- Sets how fast trapped air leaves an air cylinder's cushion, and so how hard the piston brakes.
- Its hole, by depth from the cap's side face: 9 mm bore to 9.2; M5x0.5 thread to 16.3; 4.5 mm drilling to 19; then a 2.5 mm hole whose edge is the seat.
- Air arrives at 17.4 deep through a 2 mm side drilling and leaves through the seat.
- A circlip in the mouth, its inner face 2 mm deep, must stop the part from coming out under pressure.
- An O-ring 6.5x1.5 seals it in the 9 mm bore and keeps the setting.
- Adjusted by screwdriver through the circlip, at 10 bar working pressure; trapped air may peak near 42 bar.
- 60,000 a year.

Fine adjustment needs a slim cone on a fine thread. Free-cutting C360 brass is turned in one chucking, tip outward, and then slotted for a 3 mm screwdriver.

The cone narrows from 3.2 to 1.1 mm over 3 mm. Shut, it touches the 2.5 mm seat with the head 3.5 mm deep. That leaves 1.5 mm, or three turns, before the head meets the circlip. Fully open, the gap at the seat is about 3.2 mm², against 3.1 mm² in the 2 mm drilling, so the whole range is useful.

The head is 8.9 mm in diameter and 4.8 long. When the cone seats, 0.9 mm is still free beneath the head, so the head never bottoms first. Its 6.6 mm groove squeezes the O-ring by 20%. A 4.2 mm neck gives the threading tool room to run out.

The model, in OpenSCAD:

```openscad
// Cushion needle. z runs from the top of its head, with the tip toward -z;
// shut, that top lies HEAD_SHUT below the cap's side face.

$fn = 96;

EDGE = 0.5;
CLIP_T = 1;
CLIP_LAND = 1;
NEEDLE_BORE = 9;
NEEDLE_M = 5;
SEAT_D = 2.5;
SEAT_DEPTH = 19;
NEEDLE_TRAVEL = 1.5;
HEAD_D = 8.9;
HEAD_L = 4.8;
SLOT_W = 0.8;
SLOT_DEPTH = 1.2;
// for an O-ring 6.5 x 1.5
NEEDLE_GLAND_D = 6.6;
NEEDLE_GLAND_W = 2;
NEEDLE_GLAND_Z = -4;
NECK_D = 4.2;
NECK_L = 1.6;
NEEDLE_THREAD_END = 11.5;
STEM_D = 3.2;
TIP_D = 1.1;
CONE_L = 3;
HEAD_SHUT = CLIP_LAND + CLIP_T + NEEDLE_TRAVEL;  // depth of the seated needle's head
NEEDLE_L = SEAT_DEPTH - HEAD_SHUT + CONE_L * (SEAT_D - TIP_D) / (STEM_D - TIP_D);
eps = 0.01;

// A round feature, from [diameter, z] corners.
module turned(corners) {
    rotate_extrude()
        polygon([for (c = corners) [c[0] / 2, c[1]]]);
}

module needle() {
    difference() {
        turned([
            [0, 0],
            [HEAD_D, 0],
            // O-ring gland
            [HEAD_D, NEEDLE_GLAND_Z + NEEDLE_GLAND_W],
            [NEEDLE_GLAND_D, NEEDLE_GLAND_Z + NEEDLE_GLAND_W],
            [NEEDLE_GLAND_D, NEEDLE_GLAND_Z],
            [HEAD_D, NEEDLE_GLAND_Z],
            [HEAD_D, -HEAD_L],
            // neck
            [NECK_D, -HEAD_L],
            [NECK_D, -HEAD_L - NECK_L],
            // thread
            [NEEDLE_M, -HEAD_L - NECK_L],
            [NEEDLE_M, EDGE - NEEDLE_THREAD_END],
            [NEEDLE_M - 2 * EDGE, -NEEDLE_THREAD_END],
            // stem and tip
            [STEM_D, -NEEDLE_THREAD_END],
            [STEM_D, CONE_L - NEEDLE_L],
            [TIP_D, -NEEDLE_L],
            [0, -NEEDLE_L]
        ]);

        // for a 3 mm screwdriver, through the circlip
        translate([-NEEDLE_BORE / 2, -SLOT_W / 2, -SLOT_DEPTH])
            cube([NEEDLE_BORE, SLOT_W, SLOT_DEPTH + eps]);
    }
}

needle();
```
